- Strip that rack plates screw to, one above and one below a 3 U opening. One part must serve both places: 600 a year.
- Datum: centre of the opening; x to the right, in mm.
- Plates: M2.5 screws at x = −99.06, −43.18, −17.78, 7.62 and 99.06, in rows 61.25 above and below the datum. They reach 4 behind the plates.
- Bezel in front and front panel behind squeeze the strip between them. Four M4 studs on the bezel pass through at x = ±105, 71 above and below. Each has a weld foot of 5.5 diameter.
- The bezel covers 240 in width and reaches 79 above and below the datum; the strip must not show past it.
- Lifting the station puts 250 N on the bezel, shared by the four studs.
- The plates are taken off for service.

Five small threads and two clearance holes in a straight line of metal call for flat bar, not a special profile. I saw 20 × 4 mm bar of 6063-T6 to 228 mm, then drill and tap it in a jig.

The 4 mm thickness matches the reach of the screws and gives M2.5 almost nine turns (4/0.45), so no nuts are needed behind.

The width of 20 mm takes both rows. The threads lie 6.25 mm to one side of the middle and the stud holes 3.5 mm to the other. The bezel hides the strip by 6 mm at each end and 1.5 mm along its outer edge.

The stud holes are 6 mm, so the 5.5 mm weld feet drop in and the bezel lies flat.

The threads are not symmetrical along the length. Since every hole goes right through, the strip can be turned over about its long axis, which keeps each thread at its x. One part therefore fits top and bottom.

The part in CadQuery (millimetres):

```python
"""Rail, as it sits above the opening. Origin: middle of its front face, 67.5 above the datum; y points up, z forward to the plates."""

import cadquery as cq

STEP = 5.08
ROWS = 122.5
WIDE, NARROW, DRIVE = 14, 7, 21
RACK_W = (WIDE + NARROW + DRIVE) * STEP
PLATE_X = {WIDE: (WIDE * STEP - RACK_W) / 2, NARROW: -NARROW * STEP / 2, DRIVE: (RACK_W - DRIVE * STEP) / 2}
RAIL = (228, 20, 4)
RAIL_Y = 67.5
RAIL_HOLE = 6
STUD_PITCH = (210, 142)

PLATE_SCREWS = {n: [-n * STEP / 2 + 1.5 * STEP, n * STEP / 2 - 1.5 * STEP] for n in (WIDE, DRIVE)} | {NARROW: [0]}
RAIL_TAPS = [PLATE_X[n] + x for n in (WIDE, NARROW, DRIVE) for x in PLATE_SCREWS[n]]
RAIL_THREADS = [(x, ROWS / 2 - RAIL_Y) for x in RAIL_TAPS]
RAIL_HOLES = [(s * STUD_PITCH[0] / 2, STUD_PITCH[1] / 2 - RAIL_Y) for s in (-1, 1)]

result = (
    cq.Workplane("XY")
    .rect(RAIL[0], RAIL[1])
    .extrude(-RAIL[2])
    .pushPoints(RAIL_THREADS)
    .hole(2.5)
    .pushPoints(RAIL_HOLES)
    .hole(RAIL_HOLE)
)
```
